Two thin struts stay the tail boom of a helicopter drone. Each is an aluminium tube, 12 mm outside and 10 mm inside, and needs an end fitting at both ends.

The fitting bolts flat against a lug with one M4 screw; the screws are chosen for 4 mm of material under the head. The lugs' corners reach up to 9.2 mm from the screw's axis, so nothing thicker may start before that. The lower fitting is secured with a 3 mm rivet through the tube, 9 mm from the tube's end. The upper one is set at whatever angle it finds during assembly.

When the tail motor pushes hardest, a strut carries about 260 N, in pull or push. It lives outdoors beside a vibrating engine. 160 a year.

With only 260 N to carry, fit matters more than strength. Round the 4.5 mm hole about 21 mm² of metal remains, or 12 MPa, so 6061 is ample.

The piece is turned from bar. A 9.8 mm plug, 18 mm long, enters the tube with 0.1 mm all round for adhesive. Its surface is about 550 mm², so the bond sees 0.5 MPa. A round plug also lets the upper fitting turn to its own angle before the adhesive sets. The cross hole for the rivet is in every piece, so upper and lower are the same part.

The head is 10 mm across, milled to a 4 mm tongue. The flats run 11 mm past the screw's axis, 1.8 mm beyond the lugs' furthest corner. From there the body swells to 12 mm and meets the tube flush, with a shoulder that sets the strut's length. It is anodised.

The model, in OpenSCAD:

```openscad
// Strut eye.

$fn = 96;

EYE_T = 4;
STRUT_D = 12;
STRUT_EYE = 14;
STRUT_RIVET = 9;
CLEAR = 4.5;
eps = 0.01;

r = STRUT_D / 2;
neck = STRUT_EYE + 4;

// A plain hole across the strut, along x.
module bore(z, d) {
    translate([-r, 0, z])
        rotate([0, 90, 0])
            cylinder(d = d, h = STRUT_D);
}

module block(xs, ys, zs) {
    translate([xs[0], ys[0], zs[0]])
        cube([xs[1] - xs[0], ys[1] - ys[0], zs[1] - zs[0]]);
}

difference() {
    rotate_extrude()
        polygon([
            [0, -5],
            [3.5, -5],
            [5, -3.5],
            [5, STRUT_EYE - 1],
            [r, STRUT_EYE + 1],
            [r, neck],
            [r - 1.1, neck],
            [r - 1.1, neck + 17.5],
            [r - 1.5, neck + 18],
            [0, neck + 18]
        ]);
    for (xs = [[EYE_T / 2, r], [-r, -EYE_T / 2]])
        block(xs, [-r, r], [-5 - eps, STRUT_EYE - 3]);
    bore(0, CLEAR);
    bore(neck + STRUT_RIVET, 3.1);
}
```
